An air piston must drive four gripper jaws, on ±x and ±y, out and back together. This part links them.
- Datum: centre of the wall it rests on when the jaws are closed; z toward the jaws, mm. It rises 4.8.
- Body: rod guide 9.97 bore, z -4.4 to -0.5, mouth chamfered 0.5; lip seal for a 10 rod below. Pocket above z 0: a cross 29 long and 13.6 wide, 22 round its middle. Cover at z 11.8.
- Piston: seat 10 across and 2 deep, floor at z -14.8. Its M5 bolt reaches 11 past that floor, the first 4.5 without thread.
- Jaws: underside z 2.5. Each has grooves in both flanks, leaning inward 40 degrees from z. Measured square to the slope from the datum, they run from 9.15 to 12.05; a T-head 8 wide lies behind, back to 6.6, on a 3.6 web.
- Load: 483 N up, 436 N down, possibly all on one jaw.
- 1,000 a year; three-axis mills only.

Rod and wedge are one piece of 16MnCr5, so no joint stands between the guide and the slopes that set the jaws' centre. It is turned, notched into a cross, milled on an indexing angle plate, carburised, ground and nickel plated.

The arms are 13.2 mm wide, so the pocket keeps them clocked. Each has a sloping T-slot 8.4 mm wide for the jaw's T-head, closed by two hooks from 9.2 to 12 mm. That leaves 0.05 mm a side in the jaw's groove. If one jaw takes the whole pull, each hook sees 436 / sin 40° / 2 = 339 N. The hooks stand 4.4 mm apart and clear the web by 0.4 mm a side.

The head is 6.5 mm high and, fully raised, stays 0.5 mm below the cover. The rod is 9.92 mm before 0.02 of nickel, for 0.03 of play. Its 0.4 mm root radius fits inside the guide's chamfer. A plain bore 5 mm deep precedes the M5 thread, leaving the bolt free to stretch.

The part in build123d (millimetres):

```python
"""Cam. Wedge head and piston rod in one; the origin is the middle of the head's underside."""

import math
from build123d import *

JAW_ANGLES = (0, 90, 180, 270)
WEDGE = 40  # slope from the axis
RATIO = math.tan(math.radians(WEDGE))
M5 = (5, 0.8, 4.2)
DRILL_POINT = 140
BREAK = 0.2  # broken edges
LEAD = 0.4  # lead-in chamfers
SEAL_LEAD = 0.7  # length of the 30 degree lead-ins that seals pass
CLIP_LEAD = 0.5  # not used in this part
ROD_BORE_D = 10
PAD_W = 8
CAM_D, CAM_H, ARM_W, ARM_R = 27, 6.5, 13.2, 2.5
SLOT_FLOOR, HOOK_IN, HOOK_OUT = 6.4, 9.2, 12
SLOT_PLAY = 0.2
HOOK_GAP = 4.4  # the hooks end 0.4 short of the jaw's web, which leaves the grinding wheel its run-out in the grooves
ROD_D, ROD_L, ROD_ROOT_R = ROD_BORE_D - 0.08, 14.8, 0.4  # the nickel adds 0.02; the root's radius lies within the guide's lead-in
ROD_BORED, ROD_TAPPED, ROD_DRILLED = 5, 8, 10  # plain bore round the bolt's waist, and the thread beyond it
BOLT_HOLE_D = 5.5
SEAL_LEAD_R, CLIP_LEAD_R = (length * math.tan(math.radians(30)) for length in (SEAL_LEAD, CLIP_LEAD))


def cam_slope(offset, z):
    """x of a slope at height z, in the cam's coordinates."""
    return offset / math.cos(math.radians(WEDGE)) - z * RATIO


def band(slope, inner, outer, z0, z1):
    """Corners of the strip between two slopes."""
    return [(slope(inner, z0), z0), (slope(outer, z0), z0), (slope(outer, z1), z1), (slope(inner, z1), z1)]


def point_depth(d):
    return d / 2 / math.tan(math.radians(DRILL_POINT / 2))


def tapped_hole(thread, tapped, drilled):
    """A blind tapped hole down from z = 0: chamfered mouth, thread at its major diameter, tap drill and point."""
    major, core = thread[0] / 2, thread[2] / 2
    with BuildPart() as hole:
        with BuildSketch(Plane.XZ):
            Polygon((0, 0), (0, -drilled - point_depth(2 * core)), (core, -drilled), (core, -tapped), (major, -tapped), (major, -BREAK), (major + BREAK, 0), align=None)
        revolve(axis=Axis.Z)
    return hole.part


r, rod = CAM_D / 2, ROD_D / 2
rod_thread = tapped_hole(M5, ROD_TAPPED, ROD_DRILLED)
with BuildPart() as cam:
    with BuildSketch(Plane.XZ) as section:
        Polygon((0, -ROD_L), (rod - SEAL_LEAD_R, -ROD_L), (rod, SEAL_LEAD - ROD_L), (rod, 0), (r - LEAD, 0), (r, LEAD), (r, CAM_H), (0, CAM_H), align=None)
        fillet(section.vertices().sort_by_distance((rod, 0, 0))[0], ROD_ROOT_R)
    revolve(axis=Axis.Z)
    with BuildSketch():  # four notches leave a cross that fits the body's pocket
        with GridLocations(ARM_W + r, ARM_W + r, 2, 2):
            RectangleRounded(r, r, ARM_R)
    extrude(amount=CAM_H, mode=Mode.SUBTRACT)
    for angle in JAW_ANGLES:  # each arm: the opening slope, the gap between the hooks, and the T-slot under them
        for inner, outer, width in ((HOOK_OUT, CAM_D, CAM_D), (HOOK_IN, HOOK_OUT, HOOK_GAP), (SLOT_FLOOR, HOOK_IN, PAD_W + 2 * SLOT_PLAY)):
            with BuildSketch(Plane.XZ.rotated((0, 0, angle))):
                Polygon(*band(cam_slope, inner, outer, 0, CAM_H), align=None)
            extrude(amount=width / 2, both=True, mode=Mode.SUBTRACT)
    with Locations(Location((0, 0, -ROD_L), (180, 0, 0))):
        CounterSinkHole(BOLT_HOLE_D / 2, BOLT_HOLE_D / 2 + BREAK, ROD_BORED, counter_sink_angle=90)
        with Locations((0, 0, -ROD_BORED)):
            add(rod_thread, mode=Mode.SUBTRACT)

result = cam.part
```
